Two of these cross members tie the side plates of a milling machine's gantry together, 410 mm apart, so 400 are needed a year. Each end meets a 12 mm plate through two M5 x 25 screws, 10 mm above and below the member's centre; a sheet wall is fixed to its front with M5 screws at ±55 and ±165 mm from mid-length, and an electronics plate to its back at ±188 mm, both 10 mm off the centre line, with 20 mm between front and back. The two members share up to 3 kg of electronics and a pull of 210 N along their length, when the carriage runs into a side plate.

Six fixings on two faces, all in straight rows, suit a slotted profile: sliding nuts take the M5 screws at any place along it, so the faces need no drilling. I use stock 20 x 40 mm profile in 6063-T6 with 6 mm slots, standing on its narrow side. Its slots lie 10 mm above and below the centre, where the wall and the electronics plate want them.

The stock is sawn and both ends are faced to 410 mm. That length sets the distance between the side plates, so a raw saw cut won't do.

The profile's two screw ports are tapped M5, 16 mm deep. A 25 mm screw reaches 13 mm into them after the 12 mm plate, which is more than two and a half diameters. Shared by four screws at an end, the 210 N pull is about 53 N each.

The part in CadQuery (millimetres):

```python
"""Gantry beam. Its length runs along z and its height along y, with the origin at its centre."""

import cadquery as cq

UPRIGHT_X = 205
CELL, SLOT_LIP = 20, 1.8  # 20 x 40 profile with slots of 6
PORTS = (-CELL / 2, CELL / 2)
PITCH = {3: 0.5, 4: 0.7, 5: 0.8, 8: 1}

length = 2 * UPRIGHT_X


def prism(half):
    """Full-length prism on an outline given by its right half, from top to bottom."""
    outline = [(-x, y) for x, y in half] + half[::-1]
    return cq.Workplane("XY").polyline(outline).close().extrude(length / 2, both=True)


def profile_bar():
    """20 x 40 slotted profile with two screw ports."""
    slot = [(3.1, 1), (3.1, -SLOT_LIP), (5.5, -SLOT_LIP), (5.5, -3.4), (2.8, -6.1)]
    void = [(2.8, 6.1), (6.6, 2.3), (8.2, 2.3), (8.2, -2.3), (6.6, -2.3), (2.8, -6.1)]
    body = cq.Workplane("XY").box(CELL, 2 * CELL, length).edges("|Z").fillet(1.5)
    slot_tool = prism(slot).translate((0, CELL / 2, 0))
    for half in (0, 180):
        for turn in (-90, 0, 90):
            body = body.cut(
                slot_tool.rotate((0, 0, 0), (0, 0, 1), turn)
                .translate((0, CELL / 2, 0))
                .rotate((0, 0, 0), (0, 0, 1), half)
            )
    body = body.cut(prism(void))
    ports = (
        cq.Workplane("XY")
        .pushPoints([(0, y) for y in PORTS])
        .circle((5 - PITCH[5]) / 2)
        .extrude(length / 2, both=True)
    )
    return body.cut(ports)


bar = profile_bar()
for end in (">Z", "<Z"):
    bar = bar.faces(end).workplane(origin=(0, 0, 0)).pushPoints([(0, y) for y in PORTS]).hole(5, 16)

result = bar
```
